- Closes the rear of a robot arm's 120 mm joint barrel, over its circuit board and wiring. 180 a year.
- Datum: the point where the joint's axis (z) crosses the arm's branch (x).
- It stands on a 3 mm cable retainer whose outer face is at z = 51.6, at three points on an 82 mm circle, 60°, 180° and 300° from x. M3 threads lie under the retainer.
- Its rim meets a trim ring, 120 mm across. The ring's face crosses the axis at z = 43 and rises 17° toward +x. A lip of 113.6 mm diameter stands 2 mm above that face.
- Wires inside reach z = 68.1 and a radius of 53 mm.
- It bears only knocks and hands, indoors. It comes off for service, and the outside should stay smooth.

There is no mould to pay for at 180 a year, and the slanted rim with inner bosses would be awkward to machine. So I print it in PA12 powder and paint it.

- The shell is 2.5 mm thick. Its top is at z = 72, so the inside is at 69.5 and clears the wires by 1.4 mm.
- The rim is cut at the ring's 17°. The 115 mm bore takes the lip with 0.7 mm a side, all round. At +x the lip's top lies at z = 62.5, so the wall begins to lean in only at z = 63, inside and out. With a lean from z = 55 the cap would be 0.07 mm too tight for the lip there, and its outside would stand 0.5 mm in from the ring's.
- Three 9.2 mm bosses reach down to the retainer. Each has a 6.2 mm counterbore that ends 2 mm above the seat, so an M3x10 screw passes cap and retainer and still has 5 mm of thread. The heads lie deep below the surface.
- The edge is rounded at 9 mm, as people work beside the arm.
- A shallow line runs round the end face.

The model, in build123d:

```python
"""Large cap."""

from math import cos, radians, sin
from types import SimpleNamespace as Sizes
from typing import NamedTuple
from build123d import *

EDGE = 0.4  # lead-in on turned edges
K5 = 0.01  # interference of a bearing on its shaft
FLAT_PLAY = 0.3  # across the milled flats in a wave generator, off the shaft: the ground round alone centres it, and retaining compound fills the rest
PITCH = {3: 0.5, 4: 0.7, 5: 0.8, 6: 1.0, 8: 1.25, 10: 1.5, 12: 1.0}  # M12 is the fine sensor thread
CLEAR = {3: 3.4, 4: 4.5, 5: 5.5, 6: 6.6, 8: 9.0, 10: 11.0}
PCB = 1.6
LARGE = Sizes(
    name="Large", barrel=120, wall=5, face=75, top=72, crown=9, rim=33, cap_rim=43, branch=71, neck=108,
    socket=96, spigot=11, hollow=85, screw=4, socket_screws=10,
    reducer=110, spline=86, flex=62, web=7, spline_w=11, race_w=18, brim_w=3, flange_w=7, fixed_pcd=102, output_pcd=77,
    fixed_screw=35, output_screw=25, seal=2.0, pilot=92, ledge=14,
    case=88, nose=46, stator=76, air_gap=50, stack=28, coil=4, floor_drop=5, case_top=7, plate_top=15, plate_pcd=82, plate_screw=14,
    bearing=(25, 37, 7), boss=44, snap=(38.2, 33.6, 1.5), nose_seal=(25, 32, 4), tube_seal=(17, 30, 5), shaft_bore=18.5, rotor_seat=28.5, flats=22 - FLAT_PLAY,
    cam_ring=(26.7, 23.2, 1.2), cord=1.5, cord_groove=(2, 1.15), spline_ring=65, brim_ring=90,
    star=52, clutch=36, pressure_t=1.5, spring=(31, 4), clip=(22.9, 1.2), encoder=36, spacer=20,
    tube_bearing=(17, 26, 5), tube_bore=14, board=100, board_flat=45, lead_r=31, lead_hole=6, lane=50, loop=25, beside=3.1,
    wire_d=3, bus_d=3, phase_d=2, phase_pitch=5.08,
    ratio=120, rated=140, peak=217, speed=180)
SMALL = Sizes(
    name="Small", barrel=90, wall=4.5, face=52, top=64, crown=7, rim=24, cap_rim=33, branch=54, neck=80,
    socket=68, spigot=9, hollow=60, screw=3, socket_screws=8,
    reducer=80, spline=60, flex=43, web=5, spline_w=8, race_w=15, brim_w=3, flange_w=4, fixed_pcd=74, output_pcd=54,
    fixed_screw=30, output_screw=20, seal=1.5, pilot=66, ledge=13,
    case=62, nose=32, stator=50, air_gap=30, stack=14, coil=3, floor_drop=1, case_top=7, plate_top=13, plate_pcd=56, plate_screw=12,
    bearing=(17, 26, 5), boss=31, snap=(27, 23.4, 1.2), nose_seal=(17, 23, 3), tube_seal=(12, 22, 4), shaft_bore=13, rotor_seat=19.5, flats=15 - FLAT_PLAY,
    cam_ring=(18.7, 15.2, 1.2), cord=1, cord_groove=(1.4, 0.75), spline_ring=45, brim_ring=63,
    star=32, clutch=23, pressure_t=1, spring=(21, 2.7), clip=(15.2, 1), encoder=24, spacer=18,
    tube_bearing=(12, 21, 5), tube_bore=10, board=72, board_flat=33, lead_r=21, lead_hole=5, lane=36.3, loop=19, beside=2.4,
    wire_d=2, bus_d=2.5, phase_d=1.6, phase_pitch=3,
    ratio=100, rated=24, peak=54, speed=225)
CAP_SLANT = 17
SHELL = 2.5
STAR_T = 2
LINING_T = 0.8
SHIM = 0.5
SHOULDER = 2
GROOVE_LAND = 1.5
TUBE_GUIDE = Sizes(gap=0.5, roof=2, dip=4)  # the bush that stands still in the cable tube's rear end
WAVE_WASHER = 1.2
TOP_SPACER = 12
RETAINER_T = 3
POST_ANGLE = 60
SOLENOID = Sizes(l=13.5, w=10, ear=8.5, ear_at=4.5, ear_t=2, pin=4, stroke=4)
READ_HEAD = (4, 6, 2.5)
for j in (LARGE, SMALL):  # the stack, from the output face to the cap
    j.seat = j.neck - 2  # under the gap band
    j.mouth = j.reducer + 0.4
    j.spline_z = -j.face + j.web
    j.tube_z = 1.5 - j.face
    j.race_z = j.spline_z + j.spline_w
    j.brim_z = j.race_z + 1 + j.race_w
    j.flange_z = j.brim_z + j.brim_w
    j.ledge_z = j.flange_z + j.flange_w
    j.floor_z = j.ledge_z - j.floor_drop
    j.front_z = j.floor_z - j.bearing[2]
    j.stack_z = j.floor_z + 1 + j.coil
    j.nose_z = j.front_z - WAVE_WASHER - 1.5 - j.nose_seal[2]
    j.rear_z = j.plate_top - SHOULDER - j.bearing[2]
    j.shaft_z = j.spline_z + 1.2 + j.tube_seal[2]
    j.cam_z = j.shaft_z + GROOVE_LAND + j.cam_ring[2]
    j.hub_z = j.nose_z - 2
    j.star_z = j.plate_top + (SOLENOID.w - STAR_T) / 2
    j.clutch_z = j.star_z - LINING_T - EDGE  # the shaft steps down inside the collar, below all that the spring presses
    j.pressure_z = j.star_z + STAR_T + LINING_T
    j.clip_z = j.pressure_z + j.pressure_t + j.spring[1] + SHIM
    j.board_z = j.plate_top + j.spacer
    j.shaft_top = j.board_z - READ_HEAD[2] - 0.5
    j.retainer_z = j.board_z + PCB + TOP_SPACER
    j.tube_top = j.retainer_z + j.tube_bearing[2]
    j.roof_z = j.tube_top + TUBE_GUIDE.gap + TUBE_GUIDE.roof
    j.guide = j.tube_bore - 2 * TUBE_GUIDE.gap
    j.loop_z = j.tube_top + j.loop / 2 + 0.5
    j.shaft_end = j.bearing[0] - 1
    j.journal = j.bearing[0] + K5
    j.groove = (j.mouth - 1.7 * j.seal, -j.face + 2.2, -j.face + 2.2 + 1.35 * j.seal)  # root, from, to
    j.head_r = j.encoder / 2 - 2.2
LOW = (Align.CENTER, Align.CENTER, Align.MIN)
HIGH = (Align.CENTER, Align.CENTER, Align.MAX)
FLIP = Rot(180, 0, 0)


class Holes(NamedTuple):
    """Like holes. Each mouth's z points out of the metal; a tapped hole's d is its thread."""
    what: str
    mouths: list
    d: float
    depth: float
    kind: str = "drill"  # or "tap", "ream"
    through: bool = True
    sink: float = 0


class Turned(NamedTuple):
    """A round piece: (diameter, z) along its outside and its bore with z rising, and grooves as (root, from, to)."""
    outside: list
    inside: list = []
    grooves: list = []
    waist: float = 0  # the outside's longest stretch sweeps in to this diameter
    recesses: list = []  # grooves in the bore


def polar(r, angle):
    return r * cos(radians(angle)), r * sin(radians(angle))


def ring(pcd, count, z=0, start=0, down=False):
    return [Pos(*polar(pcd / 2, start + 360 * k / count), z) * (FLIP if down else Pos()) for k in range(count)]


def waist_at(shape):
    """Index of the point at which a waisted outside begins to sweep in."""
    return max(range(len(shape.outside) - 1), key=lambda k: shape.outside[k + 1][1] - shape.outside[k][1])


def half_section(shape):
    outside = [(d / 2, z) for d, z in shape.outside]
    inside = [(d / 2, z) for d, z in shape.inside] or [(0, outside[0][1]), (0, outside[-1][1])]
    k = waist_at(shape)
    with BuildSketch(Plane.XZ) as section:
        with BuildLine():
            if shape.waist:
                Polyline(*outside[k + 1:], *inside[::-1], *outside[:k + 1])
                ThreePointArc(outside[k], (shape.waist / 2, (outside[k][1] + outside[k + 1][1]) / 2), outside[k + 1])
            else:
                Polyline(*outside, *inside[::-1], close=True)
        make_face()
        for root, z0, z1 in shape.grooves:
            with Locations((root / 2, z0)):
                Rectangle(10, z1 - z0, align=Align.MIN, mode=Mode.SUBTRACT)
        for root, z0, z1 in shape.recesses:
            with Locations((0, z0)):
                Rectangle(root / 2, z1 - z0, align=Align.MIN, mode=Mode.SUBTRACT)
    return section.sketch


def annulus(outside, inside, z0, z1):
    return half_section(Turned([(outside, z0), (outside, z1)], [(inside, z0), (inside, z1)] if inside else []))


def core_depth(holes):
    """A blind tapped hole is drilled three pitches deeper than its thread."""
    return holes.depth + 3 * PITCH[holes.d]


def drill(*groups):
    """Cuts groups of holes in the piece that is being built."""
    for holes in groups:
        with Locations(*[mouth * Pos(0, 0, 1) for mouth in holes.mouths]):
            Cylinder(holes.d / 2, holes.depth + 1, align=HIGH, mode=Mode.SUBTRACT)
            if holes.kind == "tap" and not holes.through:
                Cylinder((holes.d - PITCH[holes.d]) / 2, core_depth(holes) + 1, align=HIGH, mode=Mode.SUBTRACT)
        if holes.sink:
            with Locations(*[mouth * Pos(0, 0, 0.2) for mouth in holes.mouths]):
                Cone(holes.d / 2 - 0.1, holes.sink / 2 + 0.2, (holes.sink - holes.d) / 2 + 0.3, align=HIGH, mode=Mode.SUBTRACT)


def slanted(z, angle):
    return Plane((0, 0, z), (cos(radians(angle)), 0, sin(radians(angle))), (-sin(radians(angle)), 0, cos(radians(angle))))


def cap_section(j, wall=0):
    r, top, taper = j.barrel / 2 - wall, j.top - wall, j.top - j.crown  # the wall leans in only above the trim ring's lip
    with BuildSketch(Plane.XZ) as section:
        Polygon((0, 0), (r, 0), (r, taper), (r - 1.5, top), (0, top), align=None)
        fillet(section.vertices().group_by(Axis.Y)[-1].sort_by(Axis.X)[-1], j.crown - wall)
    return section.sketch


def posts(j, z):
    return ring(j.plate_pcd, 3, z, POST_ANGLE)


j = LARGE

seat = j.retainer_z + RETAINER_T
with BuildPart() as cap:
    revolve(cap_section(j), Axis.Z)
    revolve(cap_section(j, SHELL), Axis.Z, mode=Mode.SUBTRACT)
    split(bisect_by=slanted(j.cap_rim, CAP_SLANT), keep=Keep.TOP)
    with Locations(*posts(j, seat)):
        Cylinder(4.6, j.top - seat - 1, align=LOW)
    face = j.barrel - 2 * j.crown - 5
    revolve(annulus(face, face - 2.4, j.top - 0.6, j.top), Axis.Z, mode=Mode.SUBTRACT)  # line round the cap's face
    drill(Holes("counterbores", posts(j, j.top), 6.2, j.top - seat - 2), Holes("cap screws", posts(j, seat + 2), CLEAR[3], 2))

result = cap.part
```
